A welding-wire feeder sits in an open steel cage. Its two sides are edged with flat bar, 18 wide and 2 thick, and must be tied together at two places: across the sloping top and across the rear.

- The facing edges of the two bars are 146 mm apart at both places.
- The ties are fixed for good, and nothing may stand proud of the bars.
- At the rear, the wire drive is slid in underneath. It needs clearance up to 235 mm above the underside of the cage's floor, and the top bars' inner faces lie at 271 mm. Each bar turns from the rear to the top in a bend of 8 mm outside radius, so at the rear it is straight only up to 265 mm.
- The rear tie also steadies the top of an upright 3 mm plate that carries a 15 kg wire spool. The plate's edge meets it near one end, and pulls sideways with about 60 N.
- Two ties per feeder, 300 feeders a year.

A flat strip is enough: 146 × 28 × 2 mm of S235, cut by laser. It is as thick as the edge bars, so where they are straight it butts between them and is welded flush.

The rear place sets the height. Between the drive's path at 235 mm and the start of the bars' bend at 265 there are 30 mm. A 28 mm strip, lying from 237 to 265 mm, uses nearly all of it, which gives long welds against the cage's racking and still lets the drive pass underneath.

A 34 mm strip would reach up to the top bars' inner faces at 271 mm, but that is 6 mm too high for the rear: the bars bend away from it there, and its top edge would stand 2.7 mm proud of them.

Strength is no issue: 60 N along a section of 28 × 2 mm is 1.1 MPa. The spool plate's edge can be welded straight to the strip's face.

The sloping top would allow another width, but the same strip fits there, so one cut part does both. Two 5 mm holes lie 30 and 8 mm to one side of the middle.

CAD program (CadQuery, mm):

```python
"""Cage strap, drawn flat: x runs along it, and the origin is the middle of one face, not the cage's floor."""

import cadquery as cq

FEEDER_W = 186
CAGE_T = 2
CAGE_RIM = 18

CAGE_INSIDE = FEEDER_W / 2 - CAGE_T
CAGE_OPENING = CAGE_INSIDE - CAGE_RIM

# at the rear its middle lies at 251, and its top edge at 265, where the bars' bend starts
result = (
    cq.Workplane("XY")
    .rect(2 * CAGE_OPENING, 28)
    .pushPoints([(-30, 0), (-8, 0)])
    .circle(5 / 2)
    .extrude(CAGE_T)
)
```
